This part seats a drone's lift motor on the end of its arm. Measure from the point where the motor's axis crosses the tube's axis. The tube is 50 mm outside and ends 24 mm outboard.

The motor's flat base lies 30 mm above. Four M5 screws, 18 mm either way along the tube and 30 mm across, come up from a cap below the tube, pass this part and thread into the motor. Two M4 screws enter from the sides, 46 mm inboard and 7.6 mm up, and run on into holes in the tube to fix the motor's roll; they must find their thread here.

The motor lifts 250 N in a gust and reacts 11 N m. A guard leaves 71 mm across the tube. 120,000 a year, exposed to spray.

Four screws pass close by the tube anyway, so I let them do two jobs: hold the motor and close the clamp. This part is the upper half shell, with four columns that carry the motor's base at 30 mm.

The loads are mild. Lift is 250 / 4 = 63 N per screw, and 11 N m on a 35 mm radius adds about 79 N each. Stiffness matters more, so the shell grips 76 mm of tube, and a rib, 2.4 mm thick beside the columns' feet and 2 mm at its top, joins each pair of columns across it.

A380 die casting forms shell, columns and ribs together. The screw holes are cored with taper, 6.6 mm at the parting face, and need no drilling. The face stops 0.5 mm short of the tube's axis, so that the clamp closes on the tube.

Two side bosses are tapped M4. Their screws run into the tube and stop the motor from rolling round it. At 70.6 mm wide, it fits the guard.

The model, in FreeCAD:

```python
"""Motor saddle."""

import math
import FreeCAD as App
import Part
from FreeCAD import Vector

DRAFT = 1.5  # castings and mouldings
TUBE_D = 50
BASE_Z = 30
MOTOR_SCREWS = [(i * 18, j * 30) for i in (1, -1) for j in (1, -1)]
CLAMP_GAP, GUARD_SCREW = 0.5, (-46, 7.6)
SIDES = (1, -1)


def tan(degrees):
    return math.tan(math.radians(degrees))


def joined(arcs):
    """A closed wire through the arcs, with a line from each to the next."""
    edges = []
    for arc, following in zip(arcs, arcs[1:] + arcs[:1]):
        edges += [arc, Part.makeLine(arc.valueAt(arc.LastParameter), following.valueAt(following.FirstParameter))]
    return Part.Wire(edges)


def tile(width, height, r, u, v, z, inset):
    """A rectangle centred on (u, v) at level z, with corners of radius r, drawn in by the inset."""
    a, b = width / 2 - inset, height / 2 - inset
    if not r:
        corners = [Vector(u + i * a, v + j * b, z) for i, j in ((-1, -1), (1, -1), (1, 1), (-1, 1))]
        return Part.makePolygon(corners + corners[:1])
    r -= inset
    a, b = a - r, b - r
    return joined([
        Part.makeCircle(r, Vector(u + i * a, v + j * b, z), Vector(0, 0, 1), start, start + 90)
        for i, j, start in ((1, 1, 0), (-1, 1, 90), (-1, -1, 180), (1, -1, 270))
    ])


def slot(x, y0, y1, width, z, inset):
    """A round-ended bar along y from centre y0 to centre y1."""
    low, high = sorted((y0, y1))
    r = width / 2 - inset
    return joined([
        Part.makeCircle(r, Vector(x, high, z), Vector(0, 0, 1), 0, 180),
        Part.makeCircle(r, Vector(x, low, z), Vector(0, 0, 1), 180, 360),
    ])


def pad(sketch, sizes, start, end):
    """The sketch at level start, carried up to level end and narrowing by the draft."""
    inset = (end - start) * tan(DRAFT)
    return Part.makeLoft([sketch(*sizes, start, 0), sketch(*sizes, end, inset)], True, True)


# M4 tapped holes
SADDLE_HOLES = [
    Part.makeCylinder(4 / 2, 1 + 9 + 2.2 * 0.7, Vector(GUARD_SCREW[0], side * 34, GUARD_SCREW[1]), Vector(0, -side, 0))
    for side in SIDES
]  # the screws run on into the tube


def saddle():
    """Half of the clamp on the tube's end, with a column for each motor screw."""
    shell = TUBE_D / 2 + 2.5
    barrel = Part.makeCylinder(shell, 90, Vector(-60, 0, 0), Vector(1, 0, 0))
    parts = [barrel.common(pad(tile, (76, 80, 0, -14, 0), CLAMP_GAP, 40))]
    parts.append(pad(tile, (76, 70.6, 4, -14, 0), CLAMP_GAP, 4))
    parts += [pad(slot, (x, y, y * 0.75, 10.5), CLAMP_GAP, BASE_Z) for x, y in MOTOR_SCREWS]
    return parts[0].multiFuse(parts[1:]).removeSplitter()


ribs = [pad(tile, (3, 50, 0, x, 0), 10, BASE_Z) for x in (-18, 18)]
bosses = [pad(tile, (8, 10, 2, GUARD_SCREW[0], side * 28.4), CLAMP_GAP, 12) for side in SIDES]
mount = saddle().multiFuse(ribs + bosses).removeSplitter()

mount = mount.cut(Part.makeCylinder(TUBE_D / 2, 90, Vector(-60, 0, 0), Vector(1, 0, 0)))
depth = BASE_Z + 1 - CLAMP_GAP
for x, y in MOTOR_SCREWS:
    mount = mount.cut(Part.makeCone(6.6 / 2, 6.6 / 2 - depth * tan(1), depth, Vector(x, y, CLAMP_GAP)))
for hole in SADDLE_HOLES:
    mount = mount.cut(hole)

result = mount.removeSplitter()
Part.show(result)
```
